This plate holds down the roots of a quadcopter's four arms and carries the speed controller. Datum: the aircraft's centre, on the arms' top faces; x is to the side.

- Arms: 13 to 20 mm wide at the root, 42.3° from the x axis, one in each quarter. On each, M4 screws come up from below at 45 and 55 mm from the centre, and a 4 mm dowel at 33 stands 2 mm proud, the last 0.4 of it chamfered.
- Four M3 screws come up on a 30.5 mm square and carry on through the boards. All twelve screws must find their thread here, with no loose nuts.
- The controller's underside is 3 mm above the finished plate. Hot transistors along x = ±22.5, y within ±20.5, pass part of its 38 W down through soft pads.
- Capacitors hang under the board's ends, beyond |y| = 30, between the arms.
- Air should pass through the middle.

At 62 N of rotor thrust each dowel pushes with 1,830 N along its arm. We need 500 a year.

Twelve captive threads and a heat path both point to aluminium plate. I choose 6061-T6 because it is soft enough for self-clinching nuts to bite, and mill it 2.5 mm thick.

A lobe 15 mm wide follows each arm out to 62.5 mm. That leaves 7.5 mm from the outer M4 nut's centre to the edge all round, so the plate doesn't bulge when the nut goes in. Holes are 5.4 mm for the M4 nuts and 4.2 for the M3.

The dowel holes are reamed to 4.03 mm, so the plate lifts off while the dowels stay in the arms. Less its chamfer, the dowel bears on 1.6 mm of plate: 1,830 / (4 x 1.6) = 286 MPa before friction under the screws helps.

The middle reaches x = ±27.5, which puts metal under both transistor rows, but stops at y = ±24 to miss the capacitors. A 23 mm square window lets air through.

CAD program (OpenSCAD, mm):

```openscad
// Clamp plate. It also spreads the speed controller's heat into the arms.

$fn = 96;

MOTOR_X = 235.05;
MOTOR_Y = 213.65;
ARM_ANGLE = atan2(MOTOR_Y, MOTOR_X);
PRESS_NUT_M3 = [6.3, 1.5, 4.2];  // self-clinching: diameter, height, the hole that it takes
PRESS_NUT_M4 = [7.9, 2, 5.4];
DOWEL_LOOSE = 4.03;
CLAMP_T = 2.5;
STACK_PITCH = 30.5;  // the standard M3 square of flight stacks and video transmitters
POCKET_R = 3.5;
CENTRE_WINDOW = 23;  // for air
CLAMP_X = 27.5;
CLAMP_Y = 24;
CLAMP_LOBE_U = 62.5;  // a lobe runs out along each arm
CLAMP_LOBE_W = 15;
CLAMP_R = 6;
ARM_SCREWS = [45, 55];  // along the arm: two M4 clamp it,
ARM_DOWEL = 33;         // and the dowel passes its push along the arm into this plate

// Rounds the outer and the inner corners of a 2D shape.
module rounded(r) {
    offset(r = -r) offset(delta = r)
        offset(r = r) offset(delta = -r)
            children();
}

// Puts 2D children on each arm, with x along the arm.
module on_arms() {
    for (a = [ARM_ANGLE, 180 - ARM_ANGLE, 180 + ARM_ANGLE, -ARM_ANGLE])
        rotate(a) children();
}

module outline() {
    rounded(CLAMP_R) {
        square([2 * CLAMP_X, 2 * CLAMP_Y], center = true);
        on_arms()
            translate([0, -CLAMP_LOBE_W / 2])
                square([CLAMP_LOBE_U, CLAMP_LOBE_W]);
    }
}

linear_extrude(CLAMP_T)
    difference() {
        outline();

        offset(r = POCKET_R)
            square(CENTRE_WINDOW - 2 * POCKET_R, center = true);

        for (sx = [-1, 1], sy = [-1, 1])
            translate([sx, sy] * STACK_PITCH / 2)
                circle(d = PRESS_NUT_M3[2]);

        on_arms() {
            for (u = ARM_SCREWS)
                translate([u, 0]) circle(d = PRESS_NUT_M4[2]);
            translate([ARM_DOWEL, 0]) circle(d = DOWEL_LOOSE);
        }
    }
```
